Users of a small rover change its 350 g battery by hand through a side hatch, and this carrier brings the pack in and out. The pack measures 96 × 47 × 34 mm and may grow to 98 × 49 × 37 mm; it slides lengthwise into a tunnel 53 mm wide and 38.5 mm high. Soft foam 4.5 mm thick is glued to the tunnel's roof and, 12 to 22 mm above the pack's base, to both its sides. From the pack's near end, the closed hatch lies 15.5 mm outward and the far wall 100.5 mm inward, where a foam pad, 11 to 23 mm above the pack's base, pushes the pack outward with 11 N. In the gap behind the hatch, latch parts hang down to 20 mm above the base, the hatch's tongue rises to 3 mm above it as the hatch tilts, and fingers must reach a plug 33.5 mm to one side of the pack's centreline. Six a year are needed.

The pad already pushes the pack toward the hatch, so I let that force hold sled and pack lengthwise; the tunnel's foam steadies the pack sideways and from above. The sled's grip spans the 15.5 mm gap and bears on the closed hatch, and no catch is needed.

The grip is a 2.5 mm web ending in a 5 mm bead for finger and thumb. It starts 4 mm above the pack's base, over the hatch's tongue, and stops 14 mm above it, below the latch. The end wall behind it is 2.5 mm thick and narrows to 34 mm, which leaves room for a finger at the plug.

Floor and sides are only 1.5 mm thick, because the tunnel is tight. The sled is 52 mm wide with a 98 × 49 mm pocket, enough for a swollen pack's length and width. Its height needs a taller tunnel: 37 mm of pack on the 1.5 mm floor fill the present 38.5 mm and leave nothing for the roof's foam, so a swollen pack jams there. I therefore ask the tub's designer to make the tunnel 39.5 mm high, by thinning its 2 mm roof to 1 mm from below; the electronics tray lies 0.5 mm above the roof, so the roof can't go up, but the tray backs it if it bends. That leaves the foam 1 mm over a swollen pack, and 4 mm over a new one, which still squeezes it by 0.5 mm. The 1 mm bevel under the roof's edge at the mouth must then shrink to 0.5 mm, or it would cut the thinner roof to a knife edge. The sled suits that tunnel with no change of its own. The far lip is 8 mm high and passes under the pad. Its corners taper and its lower edge is bevelled, so the sled finds the tunnel. PA12 powder printing makes these thin walls in one piece.

CAD program (CadQuery, mm):

```python
"""Battery sled. The pack stands on z = 0, with its middle at x = 0 and its near end at x = -48, and is drawn out by the grip at -x, which bears on the hatch."""

import cadquery as cq

TUB_W = 124
WALL = 4
BATTERY = (96, 47, 34)
PACK_ROOM = (2, 2, 3)  # for a pack that is oversize or has swollen
PAD, PAD_SQUEEZE = (12, 12, 6), 1.5
SLED_FLOOR, SLED_SIDE, SLED_LIP, SLED_END, SLED_NOSE = 1.5, (1.5, 6), (1.5, 8), (2.5, 14), (6, 2.5)  # walls: thickness, height; nose: length and depth of the corners' taper
SLED_W, SLED_END_W = BATTERY[1] + PACK_ROOM[1] + 2 * SLED_SIDE[0], 34  # the narrow end leaves a finger room at the plug
GRIP_T, GRIP_BEAD, GRIP_FROM = 2.5, 5, 4
BATTERY_X = TUB_W / 2 - WALL - PAD[2] + PAD_SQUEEZE - BATTERY[0] / 2

near, far = -BATTERY[0] / 2, BATTERY[0] / 2 + PACK_ROOM[0]
tail, nose, tip = near - SLED_END[0], far + SLED_LIP[0], WALL - TUB_W / 2 - BATTERY_X
side, (run, taper) = SLED_W / 2, SLED_NOSE
half = [(nose, side - taper), (nose - run, side), (near - SLED_SIDE[0], side), (tail, SLED_END_W / 2)]
on_floor = (False, True, False)

sled = (
    cq.Workplane("XY", origin=(0, 0, -SLED_FLOOR))
    .polyline(half + [(x, -y) for x, y in reversed(half)])
    .close()
    .extrude(SLED_FLOOR + SLED_SIDE[1])
    .faces("<Z")
    .edges(">X")
    .chamfer(SLED_FLOOR)
)

room = cq.Workplane("XY", origin=(near, 0, 0)).box(far - near, SLED_W - 2 * SLED_SIDE[0], SLED_SIDE[1], centered=on_floor)
end = cq.Workplane("XY", origin=(tail, 0, 0)).box(SLED_END[0], SLED_END_W, SLED_END[1], centered=on_floor)
sled = sled.cut(room).union(end)

corners = cq.Workplane("XY", origin=(far, 0, 0)).box(run, SLED_W, SLED_SIDE[1], centered=(True, True, False))
lip = cq.Workplane("XY", origin=(far, 0, 0)).box(SLED_LIP[0], SLED_W - 2 * taper, SLED_LIP[1], centered=on_floor)
sled = sled.cut(corners).union(lip)

grip_plane = cq.Workplane("XY", origin=(tip + GRIP_BEAD / 2, 0, GRIP_FROM))
bead = grip_plane.circle(GRIP_BEAD / 2).extrude(SLED_END[1] - GRIP_FROM)
web = grip_plane.box(tail - tip - GRIP_BEAD / 2, GRIP_T, SLED_END[1] - GRIP_FROM, centered=on_floor, combine=False)
sled = sled.union(bead.union(web))

result = sled
```
